A servo's second reduction wheel has to turn round a fixed post instead of beside it. Heights are from the gearbox deck: the post is 6.6 mm across and 5.6 mm high, and a separate 10-tooth pinion runs on a pin in its top. The wheel must carry that pinion by its lower end, from 5.8 to 7.6 mm, where its teeth (module 0.4, 25°, shift +0.35, root 3.28 mm) are cut down to 4.5 mm across. The drive comes from a 13-tooth pinion, module 0.3, 25°, shift +0.5, 9 mm away, whose teeth are free between 1.1 and 2.75 mm, with other gears directly below and above that band; a further wheel passes over at 7.9 mm. It handles about 0.5 N m at stall and 850 rpm in grease. Make 10,000 a year.

Teeth are wanted low down and the pinion sits high up, with a post between, so the wheel becomes a bell.

The rim has 2 x 9 / 0.3 − 13 = 47 teeth with a shift of −0.5. It is 1.1 mm thick, from 1.35 to 2.45 mm, which leaves 0.25 and 0.3 mm to the gears below and above. The load there is about 0.5 N m / 7.05 mm = 71 N.

The bell is 8.8 mm outside and 7.2 mm inside: a 0.8 mm wall, 0.3 mm clear of the post. Its crown is 1.8 mm thick and has a toothed hole that fits the pinion's shortened teeth. About 250 N on 8 mm² there is some 31 MPa.

I turn and bore it from 16MnCr5 bar, broach the crown, hob the rim, carburise it and grind both ends. The crown's outer edge has a small chamfer.

CAD program (CadQuery, mm):

```python
"""Second wheel. A bell over the post: teeth at its rim, the pinion in its crown. The gearbox deck is at z = 21.8."""

import math
import cadquery as cq

SMALL_LEAD_IN = 0.2


class Gear:
    def __init__(self, module, thinning, tip_cut, teeth, shift, bottom, top):
        self.module, self.thinning = module, thinning
        self.tip_cut = tip_cut  # of a module, off a pinion's teeth, which would run to a point
        self.teeth, self.shift = teeth, shift
        self.bottom, self.top = bottom, top


FIRST_MESH = (0.3, 0.02, 0.17)
SECOND_MESH = (0.3, 0.02, 0.1)
THIRD_MESH = (0.4, 0.01, 0.1)
PRESSURE_ANGLE, ROOT_FILLET = 25, 0.3  # the fillet is the hob's corner, of a module
MOTOR_PINION = Gear(*FIRST_MESH, 7, 0.4, 21.2, 23.1)
FIRST_WHEEL = Gear(*FIRST_MESH, 47, -MOTOR_PINION.shift, 22, 22.9)
FIRST_PINION = Gear(*SECOND_MESH, 13, 0.5, FIRST_WHEEL.bottom, 24.55)
SECOND_WHEEL = Gear(*SECOND_MESH, 47, -FIRST_PINION.shift, 23.15, 24.25)
SECOND_PINION = Gear(*THIRD_MESH, 10, 0.35, 27.6, 32.4)
SECOND_STUB_D = 4.5
STUB_PLAY, STUB_FLANK_PLAY, STUB_ROOT_PLAY = 0.02, 0.04, 0.15  # both halves are hard, so they slide together and retaining compound fills the play
BELL_D, BELL_BORE, BELL_TOP = 8.8, 7.2, 29.4


def tip_d(gear):
    return gear.module * (gear.teeth + 2 + 2 * gear.shift - 2 * gear.tip_cut * (gear.shift > 0))


def root_d(gear):
    return gear.module * (gear.teeth - 2.5 + 2 * gear.shift)


def polar(r, degrees):
    return r * math.cos(math.radians(degrees)), r * math.sin(math.radians(degrees))


def tooth_points(gear, outer_d=None, inner_d=None, thinning=None):
    """Radius and half angle of a tooth: at the foot, middle and top of its root fillet, and at five places up its involute."""
    pitch_r, alpha, rho = gear.module * gear.teeth / 2, math.radians(PRESSURE_ANGLE), ROOT_FILLET * gear.module
    base_r, root_r, tip_r = pitch_r * math.cos(alpha), (inner_d or root_d(gear)) / 2, (outer_d or tip_d(gear)) / 2
    thick = gear.module * (math.pi / 2 + 2 * gear.shift * math.tan(alpha)) - (gear.thinning if thinning is None else thinning)

    def half_angle(r):
        roll = math.acos(min(base_r / r, 1))
        return math.degrees(thick / 2 / pitch_r + math.tan(alpha) - alpha - math.tan(roll) + roll)
    centre_r = root_r + rho
    if centre_r > math.hypot(base_r, rho):
        blend_r, foot = math.hypot(base_r, math.sqrt(centre_r**2 - base_r**2) - rho), half_angle(centre_r) + math.degrees(rho / base_r)
    else:  # below the base circle the flank is radial
        blend_r, foot = math.sqrt(centre_r**2 - rho**2), half_angle(base_r) + math.degrees(math.asin(rho / centre_r))
    centre, low, high = (cq.Vector(*polar(r, a)) for r, a in ((centre_r, foot), (root_r, foot), (blend_r, half_angle(blend_r))))
    middle = centre + (low + high - centre * 2).normalized() * rho
    start = max(base_r, blend_r)
    radii = [blend_r] + [start + (tip_r - start) * (k / 4) ** 1.5 for k in range(5)]
    return [(root_r, foot), (middle.Length, math.degrees(math.atan2(middle.y, middle.x))), *[(r, half_angle(r)) for r in radii]]


def gear_outline(gear, z, **form):
    """Involute teeth with round roots, the first one centred on +x, at that height."""
    tooth, pitch = tooth_points(gear, **form), 360 / gear.teeth
    (root_r, foot), (tip_r, land) = tooth[0], tooth[-1]
    plan = cq.Workplane("XY", origin=(0, 0, z)).moveTo(*polar(root_r, -foot))
    for turn in (k * pitch for k in range(gear.teeth)):
        up, down = ([polar(r, turn + side * a) for r, a in tooth] for side in (-1, 1))
        plan = plan.threePointArc(up[1], up[2])
        if up[2] != up[3]:
            plan = plan.lineTo(*up[3])
        plan = plan.threePointArc(up[5], up[7])
        plan = plan.threePointArc(polar(tip_r, turn), polar(tip_r, turn + land))
        plan = plan.threePointArc(down[5], down[3])
        if down[3] != down[2]:
            plan = plan.lineTo(*down[2])
        plan = plan.threePointArc(down[1], down[0])
        plan = plan.lineTo(*polar(root_r, turn + pitch - foot))
    return plan.close()


def socket_form(pinion, stub_d):
    """A wheel's toothed hole centres on the tips of the pinion's shortened teeth, and drives by their flanks."""
    return dict(outer_d=stub_d + STUB_PLAY, inner_d=root_d(pinion) + STUB_ROOT_PLAY, thinning=pinion.thinning - STUB_FLANK_PLAY)


gear = SECOND_WHEEL
base = cq.Workplane("XY", origin=(0, 0, gear.bottom))
bell = base.circle(BELL_D / 2).extrude(BELL_TOP - gear.bottom).faces(">Z").edges().chamfer(SMALL_LEAD_IN)
bore = base.circle(BELL_BORE / 2).extrude(SECOND_PINION.bottom - gear.bottom)
socket = gear_outline(SECOND_PINION, SECOND_PINION.bottom, **socket_form(SECOND_PINION, SECOND_STUB_D)).extrude(BELL_TOP - SECOND_PINION.bottom)
wheel = gear_outline(gear, gear.bottom).extrude(gear.top - gear.bottom).union(bell).cut(bore).cut(socket)

result = wheel
```
